Four rollers carry the sliding ends of a scissor lift, each on a stub that stands out from one side of an arm. Design the stub.

- The arm is 25 mm thick, with a reamed 25 mm bore, chamfered 0.8 mm at both mouths. Nothing may stand out at its back.
- The roller is 68 mm in diameter and 30 wide, and turns on a lined bush of 35 mm bore. It must run at least 5 mm clear of the arm.
- A 4.6 mm thrust washer lies outside the roller, and the roller must be removable.
- Load: up to 8.5 kN across the axle, while the roller travels 437 mm per lift.
- A beam limits the length to 49 mm from the arm's face.
- 180 a year.

The axle is a short cantilever, so the roller sits as close to the arm as it may. A collar 50 mm across and 6 thick gives the gap and squares the axle against the arm's face.

The load then acts about 21 mm out: 8,500 x 21 = 180 N m. At the 25 mm seat, the weakest section, that is 117 MPa in bending. I use 42CrMo4, turned, because the running surface must also be hardened and ground for the lined bush. The corners at both sides of the collar have 0.6 mm fillets to soften the notch; the one at the seat lies within the bore's 0.8 mm chamfer, so the collar still meets the arm.

The seat is 0.05 mm over its bore and is pressed in; it ends 1 mm short of the arm's back. The running part is 34.96 mm. Beyond roller and washer a groove takes a 35 mm circlip, so the roller comes off without touching the press fit. The axle ends 46 mm from the arm.

The part in build123d (millimetres):

```python
"""Roller axle."""

from build123d import *

ARM_T = 25
PIN_D = 35
RUN = 0.04
PRESS = 0.05
WASHER_T = 4.6
AXLE_SEAT = 25  # the arm's reamed bore
ROLLER_W = 30
COLLAR_D = 50
COLLAR_H = 6
COLLAR_R = 0.6
CLIP_GROOVE_D, CLIP_GROOVE_W = 33, 1.6  # DIN 471, 35
CLIP_Z = COLLAR_H + ROLLER_W + WASHER_T + 0.4
AXLE_END = CLIP_Z + 5


def lathe(profile):
    """The half section of a round piece, from points of diameter and z."""
    with BuildSketch(Plane.XZ) as section:
        Polygon(*[(d / 2, z) for d, z in profile], align=None)
    return section.sketch


def groove(diameter, z, width):
    """A circlip's groove."""
    revolve(lathe([(diameter, z), (diameter + 6, z), (diameter + 6, z + width), (diameter, z + width)]), Axis.Z, mode=Mode.SUBTRACT)


AXLE_PROFILE = [
    (0, 1 - ARM_T), (AXLE_SEAT + PRESS - 2, 1 - ARM_T), (AXLE_SEAT + PRESS, 2 - ARM_T), (AXLE_SEAT + PRESS, 0), (COLLAR_D, 0), (COLLAR_D, COLLAR_H),
    (PIN_D - RUN, COLLAR_H), (PIN_D - RUN, AXLE_END - 1), (PIN_D - RUN - 2, AXLE_END), (0, AXLE_END),
]

with BuildPart() as axle:
    revolve(lathe(AXLE_PROFILE), Axis.Z)
    fillet([e for e in axle.edges().filter_by(GeomType.CIRCLE).filter_by_position(Axis.Z, 0, COLLAR_H) if e.radius < COLLAR_D / 2 - 1], COLLAR_R)
    groove(CLIP_GROOVE_D, CLIP_Z, CLIP_GROOVE_W)

result = axle.part
```
